Nitrogen flushes the 6.3 L lid space of a benchtop curing unit. One part between the shut-off valve and a tee fitting has to set the flow, with nothing to adjust.

- Supply: dry nitrogen at 138 kPa gauge, 15 to 35 °C. Downstream is close to room pressure.
- Flow: at most 16 L/min, yet three changes of the lid space in 90 s, so at least 12.6 L/min.
- Valve outlet: G1/8 female, 9 mm of thread, its axis horizontal and 12 mm above a flat metal sheet.
- Tee: G1/8 male, 6 mm of thread, in line with the valve outlet. A column ahead limits the distance from valve face to tee face to 35 mm.
- It is tightened with a spanner and sealed on the thread.
- Yearly need: 60.

A fixed hole can meter this gas because the flow through it is choked. At 239 kPa absolute upstream, the rate does not change until the pressure behind the hole exceeds 0.53 x 239 = 127 kPa absolute.

The hole is 0.9 mm. Its 0.64 mm² would ideally pass 18 L/min, and I expect about 14 after a drilled hole's losses. By area, 1.0 mm would give 17 L/min, over the limit, and 0.8 mm would give 11, too slow for three changes. The flow is to be measured on each unit.

The hole is only 3 mm long, between a 4 mm bore on the valve side and the tee's thread, so a small drill reaches through without wandering far.

The part is turned from 14 mm hexagon brass, which cuts freely and needs no milled spanner flats. Its corners reach 8.1 mm from the axis, clear of the sheet 12 mm below. A 7 mm nipple fits the valve, and 9 mm of female thread takes the tee, so no adapter is needed.

CAD program (FreeCAD, mm):

```python
"""Restrictor. G1/8 nipple whose orifice meters the nitrogen."""

import math

import FreeCAD as App
import Part
from FreeCAD import Vector

G18 = 9.73
G18_CORE = 8.8
JET_AF = 14
JET_L = 14
JET_D = 0.9
JET_BORE = 4
JET_TAP = (9, 11)
NIPPLE_L, NIPPLE_NECK, NIPPLE_RELIEF = 7, 8.2, 2


def tapped(d, core, depths):
    """The room of a blind tapped hole, from z = 0 down."""
    thread, drill = depths
    room = Part.makeCylinder(d / 2, thread, Vector(0, 0, -thread))
    room = room.fuse(Part.makeCylinder(core / 2, drill, Vector(0, 0, -drill)))
    return room.removeSplitter()


def nut(d, flats, high):
    corner = flats / 2 / math.cos(math.radians(30))
    points = [
        Vector(corner * math.cos(math.radians(60 * i)), corner * math.sin(math.radians(60 * i)), 0)
        for i in range(6)
    ]
    hexagon = Part.Face(Part.makePolygon(points + points[:1]))
    return hexagon.extrude(Vector(0, 0, high)).cut(Part.makeCylinder(d / 2, high))


r, neck, bore = G18 / 2, NIPPLE_NECK / 2, JET_BORE / 2
lead = r - neck

nipple = Part.makeCone(neck, r, lead, Vector(0, 0, -NIPPLE_L)).multiFuse([
    Part.makeCylinder(r, NIPPLE_L - lead - NIPPLE_RELIEF, Vector(0, 0, lead - NIPPLE_L)),
    Part.makeCylinder(neck, NIPPLE_RELIEF, Vector(0, 0, -NIPPLE_RELIEF)),
])
nipple = nipple.cut(Part.makeCylinder(bore, NIPPLE_L, Vector(0, 0, -NIPPLE_L)))

p = nut(JET_D, JET_AF, JET_L).fuse(nipple).removeSplitter()
p = p.cut(tapped(G18, G18_CORE, JET_TAP).translated(Vector(0, 0, JET_L)))

result = p.removeSplitter()
Part.show(result)
```
